This shaft ties the spinning bell of a drone's outrunner motor to its bearings, outdoors, and holds 69 N of propeller pull; the drive torque goes from bell to propeller without it. Heights count from the motor's foot: two 15 mm bore bearings lie at 4 to 9 and 15 to 20 mm, the lower one held from below by a 0.5 mm shim and a DIN 471 circlip 15 x 1, and the bell has a 15 mm H7 bore from 20 to 29.5 mm, then a 17.8 mm counterbore up to its top face at 31 mm. The propeller sits on that face and is centred by its 10 mm bore, 7.5 mm deep. With six in each aircraft, 360 are needed a year.

With no torque to carry, the shaft only has to stay round, straight and in place. I turn it from stainless 303, which cuts well and stands rain, and grind the fits.

The journal is 15.01 mm, a light press in the bearings. Only above 20.5 mm does it grow to 15.04 mm. The shaft goes into the bell from the top, so the heavier press acts over the last 9 mm only.

A 17.4 mm head lies in the bell's counterbore, 0.2 mm below the face, so the propeller rests on the bell and not on the shaft. Propeller pull goes into this head and out at the circlip. The groove there is 14.3 mm across.

A 12.5 mm bore takes out weight. It leaves 0.9 mm of wall under the groove, or 38 mm², which 69 N loads to 2 MPa. The bore narrows to 8 mm under the head.

Above the face a 9.95 mm pilot, 5 mm high, centres the propeller.

The model, in FreeCAD:

```python
"""Motor shaft."""

import FreeCAD as App
import Part
from FreeCAD import Vector

LEAD_IN = 0.4
PROP_PILOT = 10
BEARING_BORE = 15
BEARING_W = 5
LOWER_BEARING_Z, UPPER_BEARING_Z = 4, 15
JOURNAL_D = BEARING_BORE + 0.01
BASE_H = UPPER_BEARING_Z + BEARING_W
BELL_SEAT = 31
SHAFT_HEAD_D, SHAFT_HEAD_T, SHAFT_PILOT, SHAFT_END, SHAFT_BORE, SHAFT_STEP, SHAFT_VENT, SHAFT_PRESS = 17.4, 1.5, 5, 0.8, 12.5, 28, 8, 0.04
SHIM_T = 0.5
CIRCLIP_GROOVE_D = 14.3
CIRCLIP_GROOVE_W = 1.1
CIRCLIP_T = 1
CIRCLIP_Z = LOWER_BEARING_Z - SHIM_T - CIRCLIP_T
BELL_BORE = BEARING_BORE  # reamed H7
PRESS_D, PRESS_FROM = BELL_BORE + SHAFT_PRESS, BASE_H + 0.5
PILOT_D = PROP_PILOT - 0.05
SHAFT_OUTSIDE = (
    (JOURNAL_D - 2 * LEAD_IN, SHAFT_END), (JOURNAL_D, SHAFT_END + LEAD_IN), (JOURNAL_D, CIRCLIP_Z), (CIRCLIP_GROOVE_D, CIRCLIP_Z), (CIRCLIP_GROOVE_D, CIRCLIP_Z + CIRCLIP_GROOVE_W), (JOURNAL_D, CIRCLIP_Z + CIRCLIP_GROOVE_W),
    (JOURNAL_D, PRESS_FROM), (PRESS_D, PRESS_FROM), (PRESS_D, BELL_SEAT - SHAFT_HEAD_T), (SHAFT_HEAD_D, BELL_SEAT - SHAFT_HEAD_T), (SHAFT_HEAD_D, BELL_SEAT - 0.2), (PILOT_D, BELL_SEAT - 0.2), (PILOT_D, BELL_SEAT + SHAFT_PILOT - LEAD_IN), (PILOT_D - 2 * LEAD_IN, BELL_SEAT + SHAFT_PILOT),
)
SHAFT_INSIDE = ((SHAFT_BORE, SHAFT_END), (SHAFT_BORE, SHAFT_STEP), (SHAFT_VENT, SHAFT_STEP), (SHAFT_VENT, BELL_SEAT + SHAFT_PILOT))


def section(outside, inside):
    """Half of a turned piece's section, from its lists of (diameter, z)."""
    points = [Vector(d / 2, 0, z) for d, z in (*outside, *inside[::-1])]
    return Part.Face(Part.makePolygon(points + points[:1]))


shaft = section(SHAFT_OUTSIDE, SHAFT_INSIDE).revolve(Vector(0, 0, 0), Vector(0, 0, 1), 360)

result = shaft
Part.show(result)
```
